All the controls of a tabletop machine, about 5.5 kg, hang on one upright plate that is wired on the bench; 60 a year. Places are x from the centre and z from the table. It rests on M4 standoffs at (-86, 505), (86, 505), (-310, 814), (170, 814), (-310, 396) and (272, 570). It carries two supplies (screws 150 x 50) at (-199, 750) and (38, 750), a computer (100 x 100) at (-195, 480), a driver (50 x 100) at (133, 452), a regulator (50 x 80) at (265, 636), a circuit board (150 x 80) at (-7, 445), a fan (71.5 square) at (265, 740), an inlet panel (56 x 118) at (-322, 471), and a top-hat rail at z 625, fixed at x -340 and 182. It must also close a wall window with corners (193, 368), (317, 516), (271, 554) and (147, 406), needs an earth point, and lets a cable through at (160, 738).

One flat sheet of 2 mm 5052 does it: every feature is a hole or an edge, so the laser makes the whole part in one cut with no bends. Six supports spread over the plate carry the 5.5 kg, and the aluminium also spreads the supplies' heat.

The outline runs from x -358 to 337 and up to z 824. Its lower right corner is cut on a slant and dips to z 362, so that the plate overlaps the window's lower edge by 6 mm without a separate cover.

Cased units are screwed from the front through 4.5 mm holes into their own threads. Fan and board stand on pressed standoffs, in holes of 7.1 and 4.2 mm, and the rail on two clinch nuts; none of these needs a loose nut behind the plate. The cable's hole is 24 mm. The plate is powder coated, with the earth stud's seat masked so that it makes contact.

The model, in build123d:

```python
"""Control plate."""

import math
from functools import cache
from itertools import product as cross
from build123d import *

FRONT = (0, -1, 0)
BACK = (0, 1, 0)
CLEARANCE = {2.5: 2.9, 3: 3.4, 4: 4.5, 5: 5.5, 6: 6.6}
STANDOFF_D, CLINCH_D = {3: 4.2, 4: 7.1}, {3: 4.2, 4: 5.4}
SKIN = 2
TURNER_WINDOW_S, TURNER_WINDOW_N = (310, 503), (8, 68)
WALL_CABLE_HOLES, GROMMET_D = [(-150, 84), (150, 84), (325, 384), (160, 738)], 16
V_HALF, GUTTER_Z = 40, 125
SIN, COS = math.sin(math.radians(V_HALF)), math.cos(math.radians(V_HALF))
CONTROL_LEFT = -358
CONTROL_Z = (385, 824)
WINDOW_LAP = 6
CONTROL_SCREWS = [(-86, 505), (86, 505), (-310, 814), (170, 814), (-310, 396), (272, 570)]
BOXES = {  # middle (x, z), size (x, y, z), screw pattern (x, z)
    "Motor supply": ((-199, 750), (215, 30, 115), (150, 50)),
    "Logic supply": ((38, 750), (215, 30, 115), (150, 50)),
    "Computer": ((-195, 480), (180, 45, 140), (100, 100)),
    "Lift driver": ((133, 452), (76, 34, 118), (50, 100)),
    "Shunt regulator": ((265, 636), (76, 30, 96), (50, 80)),
}
DIN_Z = 625
DIN_SCREW_X = (-340, 182)
STEPPER_BOARD_AT = (-7, 445)
STEPPER_BOARD_HOLES = (150, 80)
EARTH_STUD = (-322, 566)
FAN_AT = (265, 740)
FAN_HOLES = 71.5
INLET_PANEL_AT = (-322, 471)
INLET_PANEL_HOLES = (56, 118)


def page(s, n=0):
    """x and z, from the point (0, GUTTER_Z), of a place s along the window's slant and n square to it."""
    return s * SIN - n * COS, s * COS + n * SIN


def grid(xs, ys, zs):
    """All points with these coordinates; each is a number or several."""
    return list(cross(*[v if hasattr(v, "__iter__") else [v] for v in (xs, ys, zs)]))


def pair(half, middle=0):
    return middle - half, middle + half


def mouths(points, out):
    return [Plane(origin=point, z_dir=out).location for point in points]


SUNK = (Align.CENTER, Align.CENTER, Align.MAX)


def drilled(points, out, d, depth):
    with Locations(*mouths(points, out)):
        Cylinder(d / 2, depth, align=SUNK, mode=Mode.SUBTRACT)


def clearance(points, out, m, depth):
    drilled(points, out, CLEARANCE[m], depth)


def outline(corners, plane=Plane.XY):
    """A sketch through corners (u, v), or (u, v, radius) where they are rounded."""
    turn = sum(a[0] * b[1] - a[1] * b[0] for a, b in zip(corners, [*corners[1:], corners[0]]))
    with BuildSketch() as sketch:
        Polygon(*[c[:2] for c in (corners if turn > 0 else corners[::-1])], align=None)
        for u, v, radius in (c for c in corners if len(c) > 2):
            fillet(sketch.vertices().sort_by_distance((u, v, 0))[0], radius)
    return plane * sketch.sketch


def across(y):
    """The upright plane at y, with x to the right and z up."""
    return Plane.XZ.offset(-y)


FAN_SCREWS = grid(pair(FAN_HOLES / 2, FAN_AT[0]), 0, pair(FAN_HOLES / 2, FAN_AT[1]))
PANEL_POSTS = grid(pair(INLET_PANEL_HOLES[0] / 2, INLET_PANEL_AT[0]), 0, pair(INLET_PANEL_HOLES[1] / 2, INLET_PANEL_AT[1]))


def box_screws(name):
    (x, z), _, (wide, high) = BOXES[name]
    return grid(pair(wide / 2, x), 0, pair(high / 2, z))


BOARD_POSTS = grid(pair(STEPPER_BOARD_HOLES[0] / 2, STEPPER_BOARD_AT[0]), 0, pair(STEPPER_BOARD_HOLES[1] / 2, STEPPER_BOARD_AT[1]))


@cache
def make_control_plate():
    """Its slanted corner shuts the wall window from behind."""
    bottom, top = CONTROL_Z
    low, high, under = TURNER_WINDOW_S[0] - WINDOW_LAP, TURNER_WINDOW_S[1] + 4 * WINDOW_LAP, TURNER_WINDOW_N[0] - WINDOW_LAP
    toe, tip = [(x, GUTTER_Z + z, 6) for x, z in (page(low, under), page(high, under))]
    heel = (toe[0] - (bottom - toe[1]) * COS / SIN, bottom, 6)
    with BuildPart() as plate:
        extrude(outline([(CONTROL_LEFT, bottom, 4), heel, toe, tip, (tip[0], top, 4), (CONTROL_LEFT, top, 4)], across(0)), SKIN, dir=BACK)
        clearance([(x, 0, z) for x, z in CONTROL_SCREWS] + [point for name in BOXES for point in box_screws(name)] + PANEL_POSTS, FRONT, 4, SKIN)
        drilled(FAN_SCREWS, FRONT, STANDOFF_D[4], SKIN)
        drilled(grid(DIN_SCREW_X, 0, DIN_Z), FRONT, CLINCH_D[4], SKIN)
        drilled(BOARD_POSTS, FRONT, STANDOFF_D[3], SKIN)
        drilled([(EARTH_STUD[0], 0, EARTH_STUD[1])], FRONT, 5, SKIN)
        drilled([(WALL_CABLE_HOLES[-1][0], 0, WALL_CABLE_HOLES[-1][1])], FRONT, GROMMET_D + 8, SKIN)
    return plate.part


result = make_control_plate()
```
